- Tells an inductive switch when a lifting head is fully up. It travels with the head; the switch stays put.
- Datum: midway between two M5 threads, 20 mm apart, in the vertical side of the head's top bridge.
- Switch: M12, sensing range 4 mm. Its face stands 2 mm short of the plane of the bridge's side, looking at it. With the head up, its axis is 472.5 mm below the datum.
- The head travels 400 mm down from there. The switch must see metal everywhere except at the top.
- Head: its upper surface is 840.5 mm below the datum.
- Room: 35 mm to either side.
- The carriage turns only with the heads up, and shakes this part toward and away from the switch at 0.8 m/s².
- Damp air. Two per machine, 40 a year.

A long strip of steel with one window does the job: metal in front of the switch all the way, and a gap at the top position. The window is 22 mm, wide enough for a 12 mm switch to lose the metal. It lies 472.5 mm below the screws. Above it the sheet is unbroken past the 400 mm of travel.

A flat 3 mm strip hung from two screws would swing about 2 mm at its free end and 1 mm at the window, half the sensing gap. So the edges are folded back 24 mm, away from the switch. The channel, 46 mm wide, then moves only a few hundredths.

S235 is a good target for an inductive switch, and it is painted against damp. Laser cutting places window and screw holes in one blank. The channel is 827 mm long and ends 26 mm above the head.

The part in FreeCAD (millimetres):

```python
"""Vane. Rides with a head; its hole faces a switch when the head is fully up.

The origin is the middle of the lower end, on the face toward the switch: z points up, y away from the switch. The brief's datum, between the screws, is at z = 814.5.
"""

import FreeCAD as App
import Part
from FreeCAD import Vector

SHEET = 3
BEAM_H = 300
BEAM_Z = 1572
BEAM_TOP = BEAM_Z + BEAM_H / 2
STROKE = 400
ROD_OUT = 37
BRACKET_H = 40
HEAD_UP = 1394
TARGET_T = 5
SPRING_L = 74
SPRING_POCKET = (46, 16)
BRIDGE_T = 25
STUD_BASE = SPRING_L - SPRING_POCKET[1]
BRIDGE_H = BEAM_TOP + ROD_OUT + STROKE + TARGET_T + STUD_BASE - HEAD_UP
VANE_W = 46
VANE_LIP = 24
VANE_LOW = 26
VANE_SCREW = 10
CLEAR = {5: 5.5, 6: 6.6, 8: 9, 10: 11}  # ISO 273 medium clearance holes
Y = Vector(0, 1, 0)
Z = Vector(0, 0, 1)
BOTH = (-1, 1)


def drill(shape, d, points, way, depth):
    return shape.cut([Part.makeCylinder(d / 2, depth, Vector(*p), way) for p in points])


def round_bends(shape, x, y, radius):
    """Fillet the two upright edges at (-x, y) and (x, y)."""
    edges = [
        e for e in shape.Edges
        if abs(abs(e.CenterOfMass.x) - x) < 1e-4 and abs(e.CenterOfMass.y - y) < 1e-4
    ]
    return shape.makeFillet(radius, edges)


def folded(width, lip, t, height):
    """Channel of sheet thickness t, with square bends of inside radius t."""
    out = width / 2
    inner = out - t
    points = [
        (-out, lip), (-out, 0), (out, 0), (out, lip),
        (inner, lip), (inner, t), (-inner, t), (-inner, lip),
    ]
    outline = Part.makePolygon([Vector(x, y, 0) for x, y in points + points[:1]])
    channel = Part.Face(outline).extrude(Z * height)
    channel = round_bends(channel, inner, t, t)
    return round_bends(channel, out, 0, 2 * t)


vane = folded(VANE_W, VANE_LIP, SHEET, BRIDGE_H + BRIDGE_T - VANE_LOW)
vane = drill(vane, CLEAR[5], [(k * VANE_SCREW, 0, BRIDGE_H + BRIDGE_T / 2 - VANE_LOW) for k in BOTH], Y, SHEET)
vane = drill(vane, 22, [(0, 0, BEAM_TOP + BRACKET_H - HEAD_UP - VANE_LOW)], Y, SHEET)

result = vane
Part.show(result)
```
